Three pins to SEMI E57 locate a wafer pod on its dock, each in a 90° groove of the pod's plastic floor whose apex comes to rest 14.5 mm above the dock's top face. A 9 kg pod puts up to 36 N on one pin, slides down its flanks as it settles, and must lose its static charge through it. The pin stands on a 1.5 mm steel skin with an 8.4 mm hole, over an aluminium plate with an 8 mm seat, 5 mm deep, and a 4.5 mm hole through the 3 mm below; it has to stand within 0.1 mm of its place, is wiped with alcohol and water, and 120 are needed a year.

Sliding plastic, static charge and wet wiping all point to polished stainless steel, so the pin is turned from 316L.

- **Crown:** the standard's 12 mm width and 13 mm height are joined by a flank of 9 mm radius. It touches the groove at 45°, 11.1 mm up and 3.4 mm from the axis, with 36/(2 × cos 45°) = 25 N on each side. A 2 mm radius rounds the tip, which stays 1.5 mm below the groove's apex, so only the flanks carry.
- **Spigot, 7.97 mm:** with 0.03 mm of play in the seat, the pin can stand only 0.015 mm off.
- **Spigot length, 5.5 mm:** it reaches 4 mm into the 5 mm seat. The 12 mm shoulder therefore always sits on the skin, and the height is true.
- **Fixing:** an M4 thread, 9 mm deep, takes a screw from below, so nothing breaks the crown.

CAD program (CadQuery, mm):

```python
"""Pod pin. SEMI E57 pin: its flank touches the pod's 90 degree groove at 45 degrees."""

import math
import cadquery as cq

PIN_D = 12
PIN_H = 13
PIN_FLANK_R = 9
PIN_TIP_R = 2
GROOVE_APEX = 14.5
SPIGOT_D = 8
SPIGOT_L = 5.5
SPIGOT_PLAY = 0.03
PIN_TAP_L = 9
PITCH = {3: 0.5, 4: 0.7, 5: 0.8, 6: 1, 16: 2}
TAP_RUN_OUT = 3
DRILL_ANGLE, LEAD_IN = 140, 0.5


def tap_drill(d):
    return round(d - PITCH[d], 1)


def drill_point(d):
    return d / 2 / math.tan(math.radians(DRILL_ANGLE / 2))


def tapped_hole(d, depth, start):
    drill_d = tap_drill(d)
    drill_depth = depth + TAP_RUN_OUT * PITCH[d]
    return (
        cq.Workplane("XZ", origin=start)
        .polyline([
            (0, 0),
            (d / 2, 0),
            (d / 2, depth),
            (drill_d / 2, depth),
            (drill_d / 2, drill_depth),
            (0, drill_depth + drill_point(drill_d)),
        ])
        .close()
        .revolve(360, (0, 0, 0), (0, 1, 0))
    )


def pin_crown():
    """The pin's flank from its flat top to its waist, as (radius, height, radius of the arc that ends there)."""
    x = PIN_D / 2 - PIN_FLANK_R
    y = GROOVE_APEX - PIN_D / 2 - PIN_FLANK_R * (math.sqrt(2) - 1)
    blend = math.asin((PIN_H - PIN_TIP_R - y) / (PIN_FLANK_R - PIN_TIP_R))
    top_x = x + (PIN_FLANK_R - PIN_TIP_R) * math.cos(blend)
    joint = (x + PIN_FLANK_R * math.cos(blend), y + PIN_FLANK_R * math.sin(blend))
    return [(top_x, PIN_H), (*joint, PIN_TIP_R), (PIN_D / 2, y, PIN_FLANK_R)]


top, joint, waist = pin_crown()

spigot = (
    cq.Workplane("XY")
    .circle((SPIGOT_D - SPIGOT_PLAY) / 2)
    .extrude(-SPIGOT_L)
    .faces("<Z")
    .edges()
    .chamfer(LEAD_IN)
)

head = (
    cq.Workplane("XZ")
    .moveTo(0, PIN_H)
    .lineTo(*top)
    .radiusArc(joint[:2], joint[2])
    .radiusArc(waist[:2], waist[2])
    .lineTo(PIN_D / 2, 0)
    .lineTo(0, 0)
    .close()
    .revolve(360, (0, 0, 0), (0, 1, 0))
)

result = spigot.union(head).cut(tapped_hole(4, PIN_TAP_L, (0, 0, -SPIGOT_L)))
```
